- Carries one long edge of an instrument tray in a steriliser's rack; the tray slides along it.
- Two upright frames of 3 mm stainless wire stand 333 mm apart, centre to centre. Their sides are centred 100 mm from the rack's middle. The runner is welded to both.
- The tray's flat underside reaches 82 mm from the middle; its wall rises beyond that.
- Load: 20 N on a tray, so 10 N on each runner.
- The next tray down may have its rim 6.5 mm below, so sag matters.
- Steam to 134 °C, then washing by hand.
- Sixteen in each machine, 48,000 a year.

At 48,000 a year this should be one bent wire with nothing to machine. A staple does it: a straight run under the tray, and a leg at each end that reaches out to the frame.

The run is centred 80 mm from the middle, just inside the edge of the tray's flat floor. The legs are 22 mm long and end 2 mm past the centre of the frame's wire, which leaves a full crossing for the resistance weld. Over its ends the staple measures 330 mm, the clear space between the frames, so it locates itself.

The wire is 3 mm 304, like the frames. Under 10 N, spread evenly, a run with free ends would sag 5.9 mm, and one with fixed ends 1.2 mm. The short legs resist twisting and hold the ends nearly fixed, so I expect about 2 mm, well within 6.5 mm. Bends are 5 mm in radius, and the wire is polished so that the tray slides.

The model, in build123d:

```python
"""Runner. X = 0 is the centre line of its run, 80 mm out from the rack's middle, and the legs reach outward along +X.
Y = 0 is halfway between the frames."""

from build123d import *

WIRE_D = 3
HOOP_Y = (12, 345)
WIRE_BEND = 5
RUNNER_LEG = 22
SET_DOWN = 0.04  # crossed wires sink into each other as they are welded
RUNNER_L = HOOP_Y[1] - HOOP_Y[0] - 2 * (WIRE_D - SET_DOWN)
CUT = Mode.SUBTRACT


def staple_path(span, leg):
    return FilletPolyline((leg, -span / 2), (0, -span / 2), (0, span / 2), (leg, span / 2), radius=WIRE_BEND).wire()


path = staple_path(RUNNER_L, RUNNER_LEG)
d = WIRE_D
wall = 0

with BuildPart() as wire:
    with BuildSketch(Plane(path @ 0, z_dir=path % 0)):
        Circle(d / 2)
        if wall:
            Circle(d / 2 - wall, mode=CUT)
    sweep(path=path)

result = wire.part
```
